- Closes the charging socket of a pool robot under water, and must not get lost when open.
- Datum: the rim of the collar round the socket, z = 0, centred on x = y = 0. Bore 11.5 mm, outside 15.3 mm.
- The socket's flange, 10 mm across, lies 4 mm down in the bore; its centre pin ends 5 mm down.
- A boss for a 2.9 mm screw stands at (−10, −7.5), its top also at z = 0.
- A lamp, 7 mm across, at (−10, 6) must stay visible.
- The surrounding well's wall is 12 mm from the axis on the +x side.
- Opened with wet fingers, some hundred times. 3 m depth, chlorine, sun.
- 40,000 a year.

Plug, tether and grip are one silicone pressing, so nothing has to be joined.

The plug is 12.3 mm across in an 11.5 mm bore, a squeeze of 0.4 mm all round. A tapered nose leads it in. It goes 3.6 mm deep and stops short of the socket, and its hollow middle lets it yield. The 14 mm head rests on the collar's rim, so water pressure only pushes it home.

In so tight a well a flat lip is hard to catch. An upright tab, 9 mm wide with a thickened top 14 mm up, is pinched between finger and thumb. It stands 3.5 mm off centre, away from the wall, which leaves about 14 mm for a fingertip.

The tether curls round the head on the side away from the lamp, 11 mm from the axis at most, and ends in an eye under the screw.

The model, in CadQuery:

```python
"""Port cap. Origin on the rim of the socket's collar. Finger and thumb pinch its upright tab; its tether curls round it, 25 mm free, to an eye under a screw's head."""

from math import atan2, cos, degrees, radians, sin
import cadquery as cq

PORT_X = 12
TETHER_AT = (2, -7.5)
COLLAR_BORE = 11.5
PORT_CAP_R = 7
PORT_CAP_T = 2.4
STRAP_R = 9.7
STRAP_W = 2.6
STRAP_END = 35
STRAP_EYE_R = 4.2
TAB_X, TAB_W, TAB_T, TAB_TOP = -3.5, 9, 2.4, 14


def polar(r, angle):
    """The point at radius r and an angle in degrees."""
    return r * cos(radians(angle)), r * sin(radians(angle))


eye = (TETHER_AT[0] - PORT_X, TETHER_AT[1])
start, half, neck = degrees(atan2(eye[1], eye[0])), TAB_T / 2, TAB_TOP - 3.4
middle = (start + STRAP_END) / 2
inner, outer = STRAP_R - STRAP_W / 2, STRAP_R + STRAP_W / 2

tab = (
    cq.Workplane("XZ", origin=(TAB_X, 0, 0))
    .moveTo(-half, PORT_CAP_T)
    .lineTo(half, PORT_CAP_T)
    .lineTo(half, neck)
    .threePointArc((half + 0.6, neck + 2), (0, TAB_TOP))
    .threePointArc((-half - 0.6, neck + 2), (-half, neck))
    .close()
    .extrude(TAB_W / 2, both=True)
)
strap = (
    cq.Workplane("XY")
    .moveTo(*polar(inner, start))
    .threePointArc(polar(inner, middle), polar(inner, STRAP_END))
    .threePointArc(
        (
            polar(STRAP_R, STRAP_END)[0] + polar(STRAP_W / 2, STRAP_END + 90)[0],
            polar(STRAP_R, STRAP_END)[1] + polar(STRAP_W / 2, STRAP_END + 90)[1],
        ),
        polar(outer, STRAP_END),
    )
    .threePointArc(polar(outer, middle), polar(outer, start))
    .threePointArc(
        (
            polar(STRAP_R, start)[0] + polar(STRAP_W / 2, start - 90)[0],
            polar(STRAP_R, start)[1] + polar(STRAP_W / 2, start - 90)[1],
        ),
        polar(inner, start),
    )
    .close()
    .extrude(PORT_CAP_T)
)
bridge = (
    cq.Workplane("XY")
    .box(5, 4, PORT_CAP_T, centered=(True, True, False))
    .edges("|Z")
    .fillet(1)
    .translate((PORT_CAP_R + 0.5, 0, 0))
    .rotate((0, 0, 0), (0, 0, 1), STRAP_END - 5)
)
tether_eye = (
    cq.Workplane("XY", origin=(eye[0], eye[1], 0))
    .circle(STRAP_EYE_R)
    .circle(1.45)
    .extrude(PORT_CAP_T)
)
plug = (
    cq.Workplane("XZ")
    .polyline([(3.6, 0), (3.7, -3.6), (COLLAR_BORE / 2 - 0.4, -3.6), (COLLAR_BORE / 2 + 0.4, -2.4), (COLLAR_BORE / 2 + 0.4, 0)])
    .close()
    .revolve(360, (0, 0, 0), (0, 1, 0))
)

result = (
    cq.Workplane("XY")
    .circle(PORT_CAP_R)
    .extrude(PORT_CAP_T)
    .union(bridge)
    .union(strap)
    .union(tether_eye)
    .union(tab)
    .union(plug)
)
```
